- Outer grip of an appliance connector, pushed and pulled by hand several times a year; no latch.
- Whole connector, nose included: at most 32 mm wide, 20 high, 70 long.
- Datum: the nose's front face and the cable's axis. The nose, 23 x 15.8, ends at 19.5 deep. A nylon skirt, 22.2 x 15, continues to 24.5, with three windows.
- A PVC core piece then runs inside: 21 x 14 at 25, 12 x 9 at 38, 9 x 8.8 at 48. Beyond it lies only the cable's PVC jacket, 6.4 across.
- The cable may be pulled with 133 N, and bends at the exit.
- The cable must stay central while this part is formed.
- Needed: 2,000,000 a year.

Moulding soft black PVC over core piece and jacket bonds all three. The body grips 15.5 mm of jacket directly: 133 N / (π x 6.4 x 15.5) = 0.43 MPa, even without the core piece.

The grip is 27.5 x 18 mm at the nose, 2.25 mm wider a side, and narrows to 16.5 wide at 40. There a collar swells to 21.5 x 18, so fingers pulling back have an edge to bear on. A sunk thumb panel on top, 0.5 mm deep with eight fine ribs, adds hold within the 20 mm height.

The tail is a cone from 14.5 to 10 mm, ending at 63.5. It spreads the bending within the length allowed.

The mould parts through the cable's axis, with 2° of draft on the grip's flanks. Pins that centre the cable leave four 1.4 mm holes in the tail, over insulated jacket only.

CAD program (CadQuery, mm):

```python
"""Connector body."""

from math import radians, tan
import cadquery as cq

DRAFT, SIDE_DRAFT, EDGE = 0.5, 2, 0.5
CABLE_D = 6.4
NOSE, NOSE_L = (23, 15.8, 4.8, 2.5), 19.5  # width, height, chamfer, radius
CONNECTOR_JACKET_X = -44
SKIRT_OUTSIDE = (22.2, 15, 4.6, 2.5)  # as NOSE
SKIRT_L, WINDOW_L, WINDOW_W, WINDOWS = 5, 3, 5, [(5, 3.5), (-5, 3.5), (0, -3.5)]  # y, and the z from which each is cut outward
GRIP = [(-NOSE_L, 27.5), (-23, 27), (-27, 25.5), (-33, 22), (-40, 16.5)]  # x, width
GRIP_H, GRIP_SLOPE, GRIP_R = 18, 4, 3
COLLAR = [(-39, 15, 13, 3), (-40.5, 19.5, 16.5, 3.5), (-42, 21.5, 18, 4), (-44, 19, 16.5, 4.5), (-47.5, 12, 12, 5.5)]  # x, width, height, radius
PANEL_X, PANEL_L, PANEL_W, PANEL_DEPTH, PANEL_DRAFT = -26, 11, (14, 9), 0.5, 15
PANEL_RIBS, PANEL_RIB_D, PANEL_RIB_H = 8, 0.9, 0.35
TAIL_X, TAIL_D, CONNECTOR_L = -45, (14.5, 10), 63.5
PIN_MARK_D, PIN_MARK_X, PIN_MARK_PITCH, PIN_MARK_Z = 1.4, -51, 5.8, 2
CONNECTOR_INNER = [  # x, width, height, width of the top, z of the shoulder
    (-NOSE_L, 21, 14, 12.6, 2.8), (-25, 21, 14, 12.6, 2.8), (-27.5, 21, 13.2, 5.5, 1.2), (-31, 18, 12.6, 5, 1.2), (-38, 12, 9, 5, 1.5), (-48, 9, 8.8, 4, 1.9)]
CONNECTOR_FLUTE = [(1, -25.5, -30, 4.5), (-8, -25, -37, 6.5)]
INNER_R = 1.5
GATE_W, GATE_H, GATE_STUB = 2, 1.2, 0.5


def both_sides(half):
    """An outline from its half at +y."""
    return half + [(-y, z) for y, z in reversed(half) if y]


def rounded_section(x, half, radius, beyond):
    """A closed outline at x, its corners rounded where they lie further than beyond from z = 0."""
    wire = cq.Wire.makePolygon([cq.Vector(x, y, z) for y, z in both_sides(half)], close=True)
    return wire.fillet2D(radius, [v for v in wire.Vertices() if abs(v.Z) > beyond])


def keyed_outline(width, height, corner, radius):
    """The C13 outline: two chamfers above, two radii below."""
    return (
        cq.Sketch()
        .rect(width, height)
        .vertices(">Y").chamfer(corner)
        .reset()
        .vertices("<Y").fillet(radius)
        .reset()
    )


def flute(rows):
    """A trough under an inner moulding, between line and neutral. It runs out to the rear, so that the second shot sweeps the air from it."""
    sections = [
        cq.Sketch().rect(front - rear, width).vertices().fillet(INNER_R).reset()
        .moved(cq.Location(cq.Vector((front + rear) / 2, 0, z)))
        for z, front, rear, width in rows
    ]
    return cq.Workplane("XY").placeSketch(*sections).loft()


def window(y, z, height=NOSE[1] / 2):
    """A window through the skirt, from z outward."""
    return (
        cq.Workplane("XY", origin=(-NOSE_L - WINDOW_L / 2, y, z))
        .rect(WINDOW_L, WINDOW_W)
        .extrude(height if z > 0 else -height)
    )


def insert_skirt():
    """A skirt that keeps live metal 5 from the seam behind it. The PVC runs through the skirt's windows and locks the nose to the grip."""
    skirt = (
        cq.Workplane("YZ", origin=(-NOSE_L, 0, 0))
        .placeSketch(keyed_outline(*SKIRT_OUTSIDE))
        .extrude(-SKIRT_L, taper=DRAFT)
    )
    for y, z in WINDOWS:
        skirt = skirt.cut(window(y, z))
    return skirt


def grip_section(x, width, height, radius):
    lean = height / 2 * tan(radians(SIDE_DRAFT))
    half = [(width / 2 - lean, -height / 2), (width / 2, 0), (width / 2 - lean, height / 2)]
    return rounded_section(x, half, radius, radius)


def grip_height(x):
    return GRIP_H + 2 * (x + NOSE_L) * tan(radians(GRIP_SLOPE))


def thumb_panel():
    """A sunk trapezium with fine ribs across its floor."""
    corners = [(0, -PANEL_W[0] / 2), (0, PANEL_W[0] / 2), (-PANEL_L, PANEL_W[1] / 2), (-PANEL_L, -PANEL_W[1] / 2)]
    outline = cq.Sketch().polygon(corners + corners[:1]).vertices().fillet(PANEL_DEPTH).reset()
    ribs = (
        cq.Workplane("XZ", origin=(-PANEL_L / 2, 0, PANEL_RIB_H - PANEL_DEPTH - PANEL_RIB_D / 2))
        .rarray(PANEL_L / (PANEL_RIBS + 1), 1, PANEL_RIBS, 1)
        .circle(PANEL_RIB_D / 2)
        .extrude(PANEL_W[0], both=True)
    )
    return (
        cq.Workplane("XY", origin=(0, 0, -PANEL_DEPTH))
        .placeSketch(outline)
        .extrude(2 * PANEL_DEPTH, taper=-PANEL_DRAFT)
        .cut(ribs)
        .rotate((0, 0, 0), (0, 1, 0), -GRIP_SLOPE)
        .translate((PANEL_X, 0, grip_height(PANEL_X) / 2))
    )


def connector_shape():
    grip = cq.Solid.makeLoft([grip_section(x, width, grip_height(x), GRIP_R) for x, width in GRIP])
    collar = cq.Solid.makeLoft([grip_section(*row) for row in COLLAR])
    tail = (
        cq.Workplane("XY")
        .polyline([(TAIL_X, 0), (TAIL_X, TAIL_D[0] / 2), (EDGE - CONNECTOR_L, TAIL_D[1] / 2), (-CONNECTOR_L, CABLE_D / 2), (-CONNECTOR_L, 0)])
        .close()
        .revolve(360, (0, 0, 0), (1, 0, 0))
        .edges(cq.selectors.RadiusNthSelector(1))
        .fillet(EDGE)
    )
    pin_marks = (  # left by the pins that centre the cable in the mould
        cq.Workplane("XY", origin=(0, 0, PIN_MARK_Z))
        .pushPoints([(PIN_MARK_X, PIN_MARK_PITCH / 2), (PIN_MARK_X, -PIN_MARK_PITCH / 2)])
        .circle(PIN_MARK_D / 2)
        .extrude(TAIL_D[0] / 2, taper=-2 * DRAFT)
    )
    marks = thumb_panel().union(pin_marks).mirror("XY", union=True)  # the underside has the same
    return cq.Workplane(obj=grip).union(cq.Workplane(obj=collar)).union(tail).cut(marks)


def inner_section(x, width, height, top, shoulder):
    lean = tan(radians(SIDE_DRAFT))
    half = [((width - height * lean) / 2, -height / 2), (width / 2, 0), (width / 2 - shoulder * lean, shoulder), (top / 2, height / 2)]
    return rounded_section(x, half, INNER_R, EDGE)


def connector_inner_shape():
    inner = cq.Solid.makeLoft([inner_section(*row) for row in CONNECTOR_INNER], True)
    return cq.Workplane(obj=inner).cut(flute(CONNECTOR_FLUTE))


def connector_first_shot(length=CONNECTOR_L):
    """Skirt, inner moulding with its gate stub, and cable, as the melt meets them."""
    gate = (
        cq.Workplane("XY", origin=(-NOSE_L - SKIRT_L - GATE_W * 0.8, CONNECTOR_INNER[0][1] / 2, -GATE_H / 2))
        .box(GATE_W + GATE_STUB, 2 * GATE_STUB, GATE_H + GATE_STUB)
    )
    cable = (
        cq.Workplane("YZ", origin=(CONNECTOR_JACKET_X, 0, 0))
        .circle(CABLE_D / 2)
        .extrude(-length - CONNECTOR_JACKET_X)
    )
    return connector_inner_shape().union(insert_skirt()).union(gate).union(cable)


shape = connector_shape()
insert = connector_first_shot()

result = shape.cut(insert)
```
